A safety laser scanner looks out at each end of a guide robot, above a castor. Find a way to stand it over the castor's bolts.

From the top of the carrier plate, on the centre line: M5 threads lie 57 mm to each side. The scanner's base must be level, 20 mm up and centred between them. It is 80 × 80 mm, weighs 0.6 kg and has M4 threads at 30 mm fore and aft by 56 across. Castor bolts with heads 13 mm wide and 8 high stand 30 mm to each side, 25 mm outboard and 55 inboard of the threads. Another part, 6 mm high at its edge, leaves an opening 146 mm wide round all this; the opening is open inboard and ends 37 mm outboard of the threads, in corners of 24 mm radius.

The castor's knock at a sill shakes the plate at about 3 g. Twenty a year.

Straddling the bolts suggests a hat section: one strip of 2 mm 5052, 50 mm long, with four bends, tumbled and powder coated.

The walls stand 42 mm to each side, outside the bolt heads, which end at 36.5. Under the top there are 18 mm of height, so the 8 mm heads and the scanner's own screws both have room. The feet reach 68 mm to each side and stay 5 mm inside the opening's sides. Its rounded corners come nearer: the feet's outboard corners clear them by 1.5 mm.

The load is small: 0.6 kg at 3 g is 18 N. What counts is that the scanner stays level, and the two walls hold its base at both sides.

The top has four 4.5 mm holes for the scanner and each foot one of 5.5. The scanner is screwed on first, from below; then the pair goes onto the carrier, with both foot screws in reach from above.

The model, in CadQuery:

```python
"""Scanner bracket."""

import cadquery as cq

CLEAR = {3: 3.4, 4: 4.5, 5: 5.5, 6: 6.6, 8: 9}  # clearance holes, ISO 273 medium
CASTOR_H = 185
CASTOR_PAD_T = 5  # the sprung castor is this much taller than the rear one
BRACKET_T = 2
CARRIER_Z, CASTOR_CARRIER_T = CASTOR_H + CASTOR_PAD_T, 5
CARRIER_TOP = CARRIER_Z + CASTOR_CARRIER_T
SCANNER_Z = 215
SCANNER_HOLES = (30, 56)
SCANNER_FOOT = 57


def both_sides(half):
    """A closed outline from its half, mirrored in the first coordinate."""
    return [*half, *[(-a, b) for a, b in reversed(half) if a]]


t, height = BRACKET_T, SCANNER_Z - CARRIER_TOP
inside, outside, end = 42 - t / 2, 42 + t / 2, SCANNER_FOOT + 11

bracket = (
    cq.Workplane("YZ")
    .polyline(
        both_sides(
            [
                (inside, height - t),
                (inside, 0),
                (end, 0),
                (end, t),
                (outside, t),
                (outside, height),
            ]
        )
    )
    .close()
    .extrude(25, both=True)
)

# bends: inner radius t, outer radius 2 t
bracket = (
    bracket.edges("|X exc (<Z or >Z)")
    .filter(lambda e: abs(e.Center().y) < SCANNER_FOOT)
    .fillet(t)
)
bracket = (
    bracket.edges("|X and (<Z or >Z)")
    .filter(lambda e: abs(e.Center().y) < SCANNER_FOOT)
    .fillet(2 * t)
)

# screw holes in the feet and under the scanner
bracket = (
    bracket.copyWorkplane(cq.Workplane("XY", origin=(0, 0, t)))
    .pushPoints([(0, -SCANNER_FOOT), (0, SCANNER_FOOT)])
    .hole(CLEAR[5], t)
)
bracket = (
    bracket.copyWorkplane(cq.Workplane("XY", origin=(0, 0, height)))
    .rarray(*SCANNER_HOLES, 2, 2)
    .hole(CLEAR[4], t)
)

result = bracket
```
